- Closes the gap between a robot's steel skirt and the plastic band above it, as a black line that takes knocks from shoes and bags.
- Datum: robot's axis at the floor.
- Skirt: top edge at z = 226, radius 243 to 245. It is taken off for service, while this part stays with the band.
- Band: lower edge at z = 236, wall from radius 237 to 241.
- At the rear a battery hatch 311 mm wide pulls straight out of a 312 mm opening in the band, and carries its own piece of the line, as wide as itself.
- A deck of 242 mm radius lies below, its top at z = 224.
- Wet air and regular washing.
- Needed: one a year.

The gap is 10 mm high and flat, so a ring cut from 10 mm sheet fills it without a mould. EPDM stands water and washing, and gives when something hits it.

The outside is 490 mm across, level with the skirt and 4 mm proud of the band, so a knock meets rubber before it meets the painted plastic. The inside is 462 mm. That puts 6 mm of rubber behind the band's wall, so the whole edge of the wall lands on it when the two are glued. Underneath, the ring rests on the skirt without glue, and the skirt comes away freely.

At the rear I cut out the opening's full 312 mm, with both ends parallel to the way the hatch moves. That leaves the hatch's piece 0.5 mm of play at each end. Ends cut toward the centre would narrow the way out or leave wedge-shaped gaps.

CAD program (FreeCAD, mm):

```python
"""Bumper ring, about the robot's axis. z = 0 is its underside, 226 above the floor; +y is the rear."""

import math

import FreeCAD as App
import Part
from FreeCAD import Vector

HATCH_W = 312
SKIRT_R = 245
RING_T = 10
BAND_R = 241


def across(width):
    return -width / 2, width / 2


def open_arc(radius):
    """The arc round the front, from one side of the hatch to the other."""
    left, right = across(HATCH_W)
    y = math.sqrt(radius**2 - right**2)
    return Part.Arc(Vector(left, y, 0), Vector(0, -radius, 0), Vector(right, y, 0)).toShape()


def black_ring():
    outer = open_arc(SKIRT_R)
    inner = open_arc(BAND_R - 10)
    ends = []
    for x in across(HATCH_W):
        y_outer = math.sqrt(SKIRT_R**2 - x**2)
        y_inner = math.sqrt((BAND_R - 10)**2 - x**2)
        ends.append(Part.LineSegment(Vector(x, y_outer, 0), Vector(x, y_inner, 0)).toShape())
    left_end, right_end = ends
    profile = Part.Face(Part.Wire([outer, right_end, inner, left_end]))
    return profile.extrude(Vector(0, 0, RING_T))


result = black_ring()
Part.show(result)
```
